- One of four legs that carry a drone of 2.25 kg.
- Datum: the floor under the middle of the foot.
- Body: flat belly 50 mm up. A lug under it offers an upright face with two M3 threads 45.5 mm up, 57.5 and 67.5 mm inboard.
- Between and around the threads, a key with round ends stands 1.5 mm out of that face, 16 mm long and 6 mm wide.
- The lug is on the leg's left at two corners and on its right at the other two. One spare part should serve all four.
- Worst load: landing at 0.6 m/s on one foot, 0.41 J.
- Outdoors, wet grass and grit.
- 600 a year.

The foot stands about 60 mm outboard of its fixing, so a hard landing bends the leg, and it has to give without breaking. I choose nylon with 30 % glass, moulded flat in a two-part tool without slides.

The leg is 7 mm thick and alike on both faces, which makes it fit either side of a lug. Each face has a pocket 6.4 mm wide and 1.5 mm deep. One takes the key, the other the screw heads, and 4 mm of nylon stays between them.

Four windows turn the plate into struts. Where these meet, grooves from both faces also leave 4 mm, which limits sinks. All walls except the two screw holes have 1.5° of draft from the middle plane. The foot is round, with a 5.5 mm radius, so it rolls rather than digs in.

I estimate about 105 MPa in the worst landing. That is close to the limit for damp material, and drop tests must confirm it.

CAD program (CadQuery, mm):

```python
"""Leg. Moulded flat, parted at z = 0; y is up on the aircraft."""

import math

import cadquery as cq

BELLY_Z = 50
LEG_T, LEG_DRAFT, FOOT_R, FOOT_RIM, FOOT_ARC = 7, 1.5, 5.5, 2.6, (-95, 67)
LEG = [(-60, 3.5), (-72.5, 26), (-72.5, BELLY_Z), (-51, BELLY_Z), (-42, 27.5)]
FOOT_WINDOW = [(-31.5, 5), (-39.5, 23.5)]
LEG_WINDOWS = [([(-35, 5.5), (-48.5, 7), (-51, 24.5), (-42.5, 23.5)], (2, 2, 2, 2)), ([(-52, 7), (-57.5, 8.5), (-70, 28), (-54, 26)], (2, 5, 2, 2)),
               ([(-47, 27), (-69, 34), (-69.5, 41), (-55, 41)], (3, 3, 3, 3))]
LEG_SCREWS = [(-57.5, 45.5), (-67.5, 45.5)]
LEG_POCKET = (6.4, 1.5)  # on each face, for the screws' heads or the lug's key: width, depth
LEG_CORES = [((-52, 42.5), (-46, 28.5), 2.2), ((-50.5, 27), (-45.5, 27.5), 2.6), ((-68.5, 30.5), (-65, 30), 2.2)]
CLEAR = {1.6: 1.8, 2: 2.4, 2.5: 2.9, 3: 3.4}


def round_corners(wire, points, radii):
    """The wire with the corners at some of the points rounded."""
    face = cq.Face.makeFromWires(wire)
    for k, r in radii.items():
        point = cq.Vector(*points[k])
        corner = min(face.Vertices(), key=lambda v: (v.Center() - point).Length)
        face = face.fillet2D(r, [corner])
    return face.outerWire()


def outline(points, radii):
    return round_corners(cq.Workplane().polyline(points).close().val(), points, radii)


def round_footed(r, corners, radii):
    """An outline that runs through corners and closes in an arc about the middle of the foot."""
    start, middle, end = [
        (r * math.cos(math.radians(a)), FOOT_R + r * math.sin(math.radians(a)))
        for a in (FOOT_ARC[0], sum(FOOT_ARC) / 2, FOOT_ARC[1])
    ]
    side = cq.Workplane().moveTo(*start).threePointArc(middle, end)
    for corner in reversed(corners):
        side = side.lineTo(*corner)
    return round_corners(side.close().val(), corners, radii)


def slot(a, b, width):
    """A slot at the pockets' floor, its ends centred on a and b."""
    (ax, ay), (bx, by) = a, b
    return (
        cq.Workplane(origin=((ax + bx) / 2, (ay + by) / 2, LEG_T / 2 - LEG_POCKET[1]))
        .slot2D(math.dist(a, b) + width, width, math.degrees(math.atan2(by - ay, bx - ax)))
        .val()
    )


def opening(wire, depth):
    """A cutter that widens upwards from the wire by the draft."""
    top = wire.offset2D(depth * math.tan(math.radians(LEG_DRAFT)), "intersection")[0]
    return cq.Workplane(obj=cq.Solid.makeLoft([wire, top.translate(cq.Vector(0, 0, depth))], True))


leg = (
    cq.Workplane(obj=round_footed(FOOT_R, LEG, {0: 16, 1: 30, 4: 6}))
    .toPending()
    .extrude(LEG_T / 2, taper=LEG_DRAFT)
)
leg = leg.cut(opening(round_footed(FOOT_R - FOOT_RIM, FOOT_WINDOW, {0: 2, 1: 1.5}), LEG_T / 2))
for corners, radii in LEG_WINDOWS:
    leg = leg.cut(opening(outline(corners, dict(enumerate(radii))), LEG_T / 2))
leg = leg.cut(opening(slot(*LEG_SCREWS, LEG_POCKET[0]), LEG_POCKET[1]))
for a, b, width in LEG_CORES:
    leg = leg.cut(opening(slot(a, b, width), LEG_POCKET[1]))
leg = leg.mirror("XY", union=True)
screws = cq.Workplane().pushPoints(LEG_SCREWS).circle(CLEAR[3] / 2).extrude(LEG_T / 2, both=True)

result = leg.cut(screws)
```
